The boom of a small crane swings on a 40 mm pin that must neither turn in the boom nor creep out sideways. The pin sticks out of a flat steel boss. Right at the boss's face the pin has a cross slot 8.4 mm wide, cut down to a flat 14.9 mm above the pin's axis. The boss has two M8 threads, 22 mm to each side of the axis and 28 mm above it; its face is 72 mm wide and reaches 44 mm up. The pin carries 54 kN in greased bushes, so friction tries to turn it with about 160 Nm. Design the part that locks it. It is out in the weather and comes off whenever the pin is drawn; 60 a year.

A flat bar in the slot stops both movements: its edge on the pin's flat stops turning, and the slot's walls stop creeping.

The bar is 8 mm thick, which leaves 0.4 mm in the slot. It measures 70 × 26 mm, and its lower edge lies 15 mm above the axis, 0.1 mm from the flat. It therefore reaches 5 mm into the 40 mm pin and meets it over a width of 26 mm. Held 13 mm from the axis, 160 Nm makes about 12 kN there, and the nearer bolt takes about four fifths of it.

The 9 mm holes lie on the bar's centre line, so it can be turned round and its other long edge used if the first one wears. I cut it by laser from S355 and have it zinc-plated, since paint would be rubbed off where it bears on the pin.

CAD program (build123d, mm):

```python
"""Keeper."""

from build123d import *

PIVOT_D = 40
KEEPER_T, KEEPER_DROP, KEEPER_PITCH = 8, 28, 44  # a plate in a slot of the pivot pin
CLEAR = {3: 3.4, 4: 4.5, 5: 5.5, 6: 6.6, 8: 9, 10: 11, 12: 13.5}  # clearance holes, ISO 273
UP = (Align.CENTER, Align.CENTER, Align.MIN)
SIDES = (-1, 1)


def outline(points):
    """A polygon. A third number rounds that corner, or chamfers it if negative."""
    corners = [p[:2] for p in points]
    if sum(a[0] * b[1] - a[1] * b[0] for a, b in zip(corners, corners[1:] + corners[:1])) < 0:
        corners.reverse()
    with BuildSketch() as shape:
        Polygon(*corners, align=None)
        for x, y, size in (p for p in points if len(p) == 3 and p[2]):
            (fillet if size > 0 else chamfer)(shape.vertices().sort_by_distance((x, y, 0))[0], abs(size))
    return shape.sketch


def plate(points, t, holes=()):
    """A flat piece with round holes (x, y, d)."""
    with BuildPart() as piece:
        extrude(outline(points), t)
        for x, y, d in holes:
            with Locations((x, y)):
                Cylinder(d / 2, t, align=UP, mode=Mode.SUBTRACT)
    return piece.part


KEEPER_HOLES = [(s * KEEPER_PITCH / 2, KEEPER_DROP) for s in SIDES]

low, high = PIVOT_D / 2 - 5, 2 * KEEPER_DROP - PIVOT_D / 2 + 5

result = plate([(-35, low, 2), (35, low, 2), (35, high, 2), (-35, high, 2)], KEEPER_T, [(x, z, CLEAR[8]) for x, z in KEEPER_HOLES])
```
